Close the gear end of a model servo and carry the upper ends of its axles, 10,000 times a year. Measured in mm from the case's base, z up and x from its middle toward the output, the 40×20 case ends at z 29 with a recess 39×19 down to z 27.4, and is tapped for four M2 screws at 35×15 and two M1.6 at x 3.1, y ±7.85. At x 10 a 12×3 bearing standing on z 32.7 steadies a 6 shaft, which leaves upward to an arm above z 37; bronze seats 2.8 long, 4.5 and 4 across, sit at x −0.75 and −9.75 with their lower faces at z 32.55, and wheels up to 16.7 across turn below, up to z 32.4. At stall the bearing pushes sideways with 620 N and the larger seat with 480 N, while mud and splashes reach the outside.

Three axles are held here, so their pockets must be true to each other. I mill the cover from 6061-T6 and cut all three in the set-up that also makes the spigot.

The spigot enters the recess with 0.03 mm play a side. Below that it steps in to leave a 0.48 mm gap, which squeezes a 0.6 mm cord by a fifth. The larger seat's pocket is 2.65 mm deep, of which about 2.2 mm bears once the edges are chamfered: 480 N / (4.5 x 2.2) = 48 MPa, low for this alloy. It leaves 0.65 mm of metal above.

The bearing reaches z 35.7. A sloped boss 1 mm high makes room over it for a shaft seal and a 0.4 mm lip, and ends at z 37, under the arm.

Screw heads sit in reliefs at z 34.3, each with a small gland for a ring under the head. The gear room follows the wheels as round bays, which leaves metal at the waist for the two middle screws.

The model, in CadQuery:

```python
"""Top cover."""

import math
import cadquery as cq

LENGTH, WIDTH, HEIGHT, CORNER_R = 40, 20, 36, 2
TOP_JOINT = 29
SEAM = 0.05  # the covers seat on their spigots and leave this hairline
OUTPUT_X = 10
BOSS_D, BOSS_TOP, BOSS_SLOPE = 13, 37, 30
TOP_CHAMFER = 0.7
SCREW_X, SCREW_Y = 17.5, 7.5
RELIEF_R = 2
TOP_RELIEF = 34.3
MIDDLE_X, MIDDLE_Y, MIDDLE_RELIEF_R = 3.1, 7.85, 1.8
WALL, RIM = 1.5, 0.5
TOP_SEAT = 27.4
SPIGOT_PLAY = 0.03
LEAD_IN = 0.3
GLAND_W = 0.48
GLAND_H = 0.8
RING_LEAD_ANGLE = 20
SPIGOT_LEAD = 0.3
SCREW_GLAND_W = 0.5
SCREW_GLAND_H = 0.3
CEILING = 32.7
WHEEL_ROOM_R = 7.45
CUSP_R = 1
M2_CLEAR = 2.2
M16_CLEAR = 1.7
THIRD_MODULE, LAST_MODULE = 0.4, 0.5
SECOND_PINION_TEETH, THIRD_WHEEL_TEETH = 10, 35
THIRD_PINION_TEETH, OUTPUT_WHEEL_TEETH = 11, 32
THIRD_WHEEL_TOP = 32.4
END_FLOAT = 0.15
SEAT_L = 2.8
UPPER_SEAT = THIRD_WHEEL_TOP + END_FLOAT  # underside; the gears run between the seats' faces
CENTRE_PIN_SEAT_D = 4.5  # the pin lies in a bronze seat at each end
SECOND_PIN_SEAT_D = 4
EDGE = 0.15  # on the ends of pins and bores


def centres(module, pinion_teeth, wheel_teeth):
    return module * (pinion_teeth + wheel_teeth) / 2


CENTRE_X = OUTPUT_X - centres(LAST_MODULE, THIRD_PINION_TEETH, OUTPUT_WHEEL_TEETH)
SECOND_X = CENTRE_X - centres(THIRD_MODULE, SECOND_PINION_TEETH, THIRD_WHEEL_TEETH)
BEARING_D = 12
BEARING_W = 3
BEARING_SEAT_D = BEARING_D - 0.01
RING_ROOM_D = 8.5
RING_RELIEF = 0.15
SHAFT_GLAND_D = 6.95
SHAFT_GLAND_TOP = 36.6
LIP_D = 6.2
TOP_SCREW_D = 2
MIDDLE_SCREW_D = 1.6  # ISO 4762
CORNERS = [(sx * SCREW_X, sy * SCREW_Y) for sx, sy in ((1, 1), (-1, 1), (-1, -1), (1, -1))]
MIDDLES = [(MIDDLE_X, side * MIDDLE_Y) for side in (1, -1)]
PINS = [(CENTRE_X, CENTRE_PIN_SEAT_D), (SECOND_X, SECOND_PIN_SEAT_D)]


def level(z, x=0):
    return cq.Workplane("XY", origin=(x, 0, z))


def rim_edge(part, d, z):
    """The round edges of that diameter at that height."""
    return part.edges().filter(
        lambda e: e.geomType() == "CIRCLE" and abs(2 * e.radius() - d) < 1e-4 and abs(e.Center().z - z) < 1e-4
    )


def case_outline(inset=0):
    return cq.Sketch().rect(LENGTH - 2 * inset, WIDTH - 2 * inset).vertices().fillet(CORNER_R - inset).reset()


def gear_bay_outline():
    """A round room about each axis; the middle screws stand in the waist."""
    return (
        cq.Sketch()
        .push([(SECOND_X, 0), (OUTPUT_X, 0)])
        .circle(WIDTH / 2 - WALL)
        .reset()
        .push([(CENTRE_X, 0)])
        .circle(WHEEL_ROOM_R)
        .reset()
        .clean()
        .vertices()
        .filter(lambda v: abs(v.Center().y) > 1)
        .fillet(CUSP_R)
        .reset()
    )


def crown():
    """A cover's outer face, less the reliefs of its screws."""
    height = HEIGHT - TOP_RELIEF
    corner_reliefs = (
        level(TOP_RELIEF)
        .pushPoints([(x + math.copysign(RELIEF_R, x), y + math.copysign(RELIEF_R, y)) for x, y in CORNERS])
        .rect(4 * RELIEF_R, 4 * RELIEF_R)
        .extrude(height)
        .edges("|Z")
        .fillet(RELIEF_R)
    )
    middle_reliefs = (
        level(TOP_RELIEF)
        .pushPoints([(x, math.copysign(WIDTH / 2, y)) for x, y in MIDDLES])
        .slot2D(WIDTH - 2 * MIDDLE_Y + 2 * MIDDLE_RELIEF_R, 2 * MIDDLE_RELIEF_R, 90)
        .extrude(height)
    )
    return level(TOP_RELIEF).rect(LENGTH, WIDTH).extrude(height).cut(corner_reliefs).cut(middle_reliefs)


BEARING_TOP, SEAT_TOP = CEILING + BEARING_W, UPPER_SEAT + SEAT_L

cover = crown().faces(">Z").edges().chamfer(TOP_CHAMFER)
cover = cover.union(level(TOP_JOINT + SEAM).placeSketch(case_outline()).extrude(TOP_RELIEF - TOP_JOINT - SEAM))
cover = cover.union(level(HEIGHT, OUTPUT_X).circle(BOSS_D / 2).extrude(BOSS_TOP - HEIGHT, taper=BOSS_SLOPE))

# Spigot, rebated for the ring, and the room for the gears
cover = cover.union(
    level(TOP_SEAT + GLAND_H)
    .placeSketch(case_outline(RIM + SPIGOT_PLAY))
    .extrude(TOP_JOINT + SEAM - TOP_SEAT - GLAND_H)
)
cover = cover.union(
    level(TOP_SEAT + SPIGOT_LEAD).placeSketch(case_outline(RIM + GLAND_W)).extrude(GLAND_H - SPIGOT_LEAD)
)
# The wall slopes at its end, so that a case ring slides over it
lead = SPIGOT_LEAD * math.tan(math.radians(RING_LEAD_ANGLE))
cover = cover.union(
    level(TOP_SEAT).placeSketch(case_outline(RIM + GLAND_W + lead)).extrude(SPIGOT_LEAD, taper=-RING_LEAD_ANGLE)
)
cover = cover.cut(level(TOP_SEAT).placeSketch(gear_bay_outline()).extrude(CEILING - TOP_SEAT))

# Bearing seat, gland and lip; pockets of the pin seats
for d, top in (
    (BEARING_SEAT_D, BEARING_TOP),
    (RING_ROOM_D, BEARING_TOP + RING_RELIEF),
    (SHAFT_GLAND_D, SHAFT_GLAND_TOP),
    (LIP_D, BOSS_TOP),
):
    cover = cover.cut(level(CEILING, OUTPUT_X).circle(d / 2).extrude(top - CEILING))
cover = rim_edge(cover, BEARING_SEAT_D, CEILING).chamfer(LEAD_IN)
for x, seat_d in PINS:
    cover = cover.cut(level(CEILING, x).circle(seat_d / 2).extrude(SEAT_TOP - CEILING))
    cover = rim_edge(cover, seat_d, CEILING).chamfer(EDGE)
for places, screw_d, clear in ((CORNERS, TOP_SCREW_D, M2_CLEAR), (MIDDLES, MIDDLE_SCREW_D, M16_CLEAR)):
    cover = cover.cut(level(TOP_RELIEF).pushPoints(places).circle(clear / 2).extrude(TOP_SEAT - TOP_RELIEF))
    cover = cover.cut(
        level(TOP_RELIEF).pushPoints(places).circle(screw_d / 2 + SCREW_GLAND_W).extrude(-SCREW_GLAND_H)
    )

result = cover
```
